When a drone's wing is rigged in the field, two people push its spar sideways into a box in the fuselage and can hardly see the mouth. Design the piece on the spar's end that finds the way in. The spar is an aluminium box section, 40 mm wide and 60 high, with 4 mm walls, outer corners of 3 mm and an open end. The opening it enters is 40.3 mm wide and 64 high. Before that it passes a hole 42 mm wide and 61 high in the fairing on the fuselage's side. With the wing home, the spar's end stands 8 mm from the aircraft's middle, where the other wing's begins. The piece carries no flight load, only knocks and rubbing. 24 a year.

The spar has only 0.15 mm on each side in its box, so a square end would catch on the mouth and scrape it. The lead-in tapers from 39.7 x 59.7 mm to 34 x 54 mm. The tip then has about 3 mm of room to each side and 5 mm above and below in the box, and 4 mm and 3.5 mm in the fairing's hole before it, which a person can hit by feel.

Only 8 mm are free before the middle, so the taper is 6 mm long and leaves 2 mm. At its foot it stands 0.15 mm inside the spar's faces and cannot jam. But a square edge on the spar is then proud of it by that much, or by 0.3 mm if the spigot sits to one side, and can still catch on the mouth. So the spar's designer is asked for a chamfer of 0.5 mm round the outside of the spar's end. It starts at least 0.2 mm inside the edge of the foot, and the mouth slides from the taper on to the chamfer.

A spigot, 31.7 x 51.7 mm and 10 mm long, is glued into the tube, with 0.15 mm on each side for the glue, and holds the piece straight. A hole of 27 x 47 mm runs through and saves weight. Nylon slides on aluminium without scoring it, and at 24 a year sintering in PA12 needs no mould.

The part in build123d (millimetres):

```python
"""Spar nose. Leads the spar into its box.

z = 0 is the spar's end, 8 mm from the aircraft's middle; z runs toward the middle, x across the spar's width.
"""

from build123d import *

BOND_PLAY = 0.3
SPAR = (40, 60, 4, 3)
SPAR_NOSE = (6, 3, 10)
DOWN = (Align.CENTER, Align.CENTER, Align.MAX)

(width, height, wall, corner), (length, taper, spigot) = SPAR, SPAR_NOSE
with BuildPart() as nose:
    with BuildSketch():
        RectangleRounded(width - BOND_PLAY, height - BOND_PLAY, corner)
    with BuildSketch(Plane.XY.offset(length)):
        RectangleRounded(width - 2 * taper, height - 2 * taper, corner)
    loft()
    Box(width - 2 * wall - BOND_PLAY, height - 2 * wall - BOND_PLAY, spigot, align=DOWN)
    Box(width - 2 * wall - 5, height - 2 * wall - 5, 4 * spigot, mode=Mode.SUBTRACT)

result = nose.part
```
